An air cylinder of 10 mm bore stops its piston at both ends on a soft ring. Each cylinder needs two, 20,000 a year in all, and one shape should serve both ends.

Start from the piston's face, which is flat out to 9.1 mm. In front, the ring sits on a 4.97 mm rod. Behind, it sits on a 5 mm neck, 2.5 mm long, and must pass over a 5.6 mm collar at its end and then stay put. It lands on a flat metal nose inside an 11 mm seat. The collar reaches 0.6 mm beyond the neck, and a recess in the rear nose, 6 mm across and 2.2 mm deep, takes it so that only the ring lands. Air enters that seat from the side, and at 1 bar it must still be able to push the piston off the stop.

The worst landing is 2 kg at 500 mm/s. The ring may give 1.1 mm, and the force should peak no higher than 900 N. Expect light grease and 0 to 60 °C.

The landing brings ½ × 2 × 0.5² = 0.25 J. Spread over 1 mm of crush that averages 250 N, before the air's own thrust. The rubber stiffens as it goes, so the 900 N peak has to be proved by test.

Polyurethane (TPU) of 90 Shore A is firm enough for that and still stretches over the collar. Injection moulding suits 20,000 small rings from one tool.

The neck sets the thickness at 2.5 mm. A 4.8 mm bore grips both the rod and the neck, and a 0.3 mm chamfer on the seating side starts it over the collar. At 9 mm outside, the ring leaves 1 mm all round in the seat for air.

Four grooves, 1 mm wide and 0.5 mm deep, cross the striking face. Without them a seated ring could shut off the middle of the piston and leave 15 mm² to push on, only 1.5 N at 1 bar.

CAD program (build123d, mm):

```python
"""Bumper. Sits on the piston's face at z = 0."""

from build123d import *

STROKE = 20
OVERTRAVEL = 0.4  # keeps the stroke at 20 +1/0 with every piece at its limit
TRAVEL = STROKE + OVERTRAVEL
LEAD_IN = 0.3
BODY_L = 38
SPIGOT_L = 3.2
LAND = 0.8
SEAL_GROOVE_W = 1.7
GUIDE_GROOVE_W = 2.1
DISC_T = 3 * LAND + SEAL_GROOVE_W + GUIDE_GROOVE_W
BUMPER_D, BUMPER_BORE = 9, 4.8  # polyurethane, 90 Shore A; grips the rod in front of the piston, and the neck behind it
BUMPER_T = (BODY_L - TRAVEL - 2 * SPIGOT_L - DISC_T) / 2
VENTS, VENT_W, VENT_DEPTH = 4, 1, 0.5  # let air under a seated bumper


def half_section(points):
    """Sketch through (radius, z) points, to revolve about Z."""
    with BuildSketch(Plane.XZ) as section:
        with BuildLine():
            Polyline(*points, close=True)
        make_face()
    return section.sketch


with BuildPart() as bumper:
    revolve(half_section([
        (BUMPER_BORE / 2 + LEAD_IN, 0), (BUMPER_D / 2, 0), (BUMPER_D / 2, BUMPER_T), (BUMPER_BORE / 2, BUMPER_T), (BUMPER_BORE / 2, LEAD_IN)]), Axis.Z)
    with BuildSketch(Plane.XY.offset(BUMPER_T)):
        with PolarLocations(BUMPER_D / 2, VENTS, start_angle=180 / VENTS):
            Rectangle(BUMPER_D / 2, VENT_W)
    extrude(amount=-VENT_DEPTH, mode=Mode.SUBTRACT)

result = bumper.part
```
